- Carries the return pulley of a belt slide; pulley and shaft turn together, and no torque is taken off.
- Datum: pulley mid-plane.
- Pulley: aluminium, bore 24.98, 34 long over its hubs, hub diameter 28.5.
- Two ball bearings, 25 x 37 x 7: one directly against the pulley's far hub, the other on the near side with its outer face 26 from the datum.
- Only the inner rings may be touched; they are 28.8 outside.
- Room: 26 mm to the far side, 28 mm to the near side.
- Belt pull: up to 1,325 N at the datum, reaching 750 rpm.
- Pulley, bearings and shaft go into a blind bore as one unit and must come out again from the near side.
- 500 a year.

Everything is located from one collar, 2 mm thick. The pulley goes up to one side with the far bearing behind it; the near bearing goes up to the other. At 28.5 mm diameter the collar touches the inner ring only.

Strength is no issue. Bearing centres lie 20.5 and 22.5 mm from the load, so the moment is about 14 N m, or 9 MPa in a 25 mm shaft. Fit matters more. Both journals are ground to 25.01 mm in one setting, with relief grooves beside the collar for the wheel. The pulley then has 0.03 mm interference. Warmed to 120 °C its bore grows 0.06 mm and it slides on; with no torque to pass, no key is needed.

The shaft is turned from C45, 51 mm long, and blackened. An M6 thread in the near end draws the unit out.

CAD program (CadQuery, mm):

```python
"""Idler shaft. Pulley and deep bearing go up to one side of its collar, the near bearing up to the other."""

import cadquery as cq

PITCH = {3: 0.5, 4: 0.7, 5: 0.8, 6: 1.0}
LEAD_IN = 0.5
PULLEY_L = 34  # over the hubs
HUB_D = 28.5  # hubs and shaft collars touch the bearings' inner rings only
BEARING = (25, 37, 7)  # 6805
SHAFT_D, SEAT_D, BEARING_W = BEARING
JOURNAL_D = SHAFT_D + 0.01  # k6
SEAT_Y = PULLEY_L / 2 + BEARING_W
SHAFT_END = SEAT_Y + 0.5
COLLAR_W = 2  # of the idler shaft
GRIND_RELIEF = (24.4, 1.2)  # each side of the collar: diameter, width
PULLER_THREAD = (12, 6)  # the first is the depth of the M6 thread that draws the unit out; the second is not used here


def tapped(body, d, depth):
    """A blind thread, with its core drilled three pitches deeper."""
    return (
        body.faces(">Z").workplane().hole(d - PITCH[d], depth + 3 * PITCH[d])
        .faces(">Z").workplane().cskHole(d, d + LEAD_IN, 90, depth)
    )


r, collar, end = JOURNAL_D / 2, PULLEY_L / 2, SHAFT_END + COLLAR_W
neck, wide = GRIND_RELIEF[0] / 2, GRIND_RELIEF[1]
shaft = (
    cq.Workplane("XZ")
    .polyline([
        (0, -SHAFT_END), (r - LEAD_IN, -SHAFT_END), (r, LEAD_IN - SHAFT_END), (r, collar - wide), (neck, collar - wide), (neck, collar), (HUB_D / 2, collar),
        (HUB_D / 2, collar + COLLAR_W), (neck, collar + COLLAR_W), (neck, collar + COLLAR_W + wide), (r, collar + COLLAR_W + wide), (r, end - LEAD_IN), (r - LEAD_IN, end), (0, end)])
    .close()
    .revolve(360, (0, 0, 0), (0, 1, 0))
)

result = tapped(shaft, 6, PULLER_THREAD[0])
```
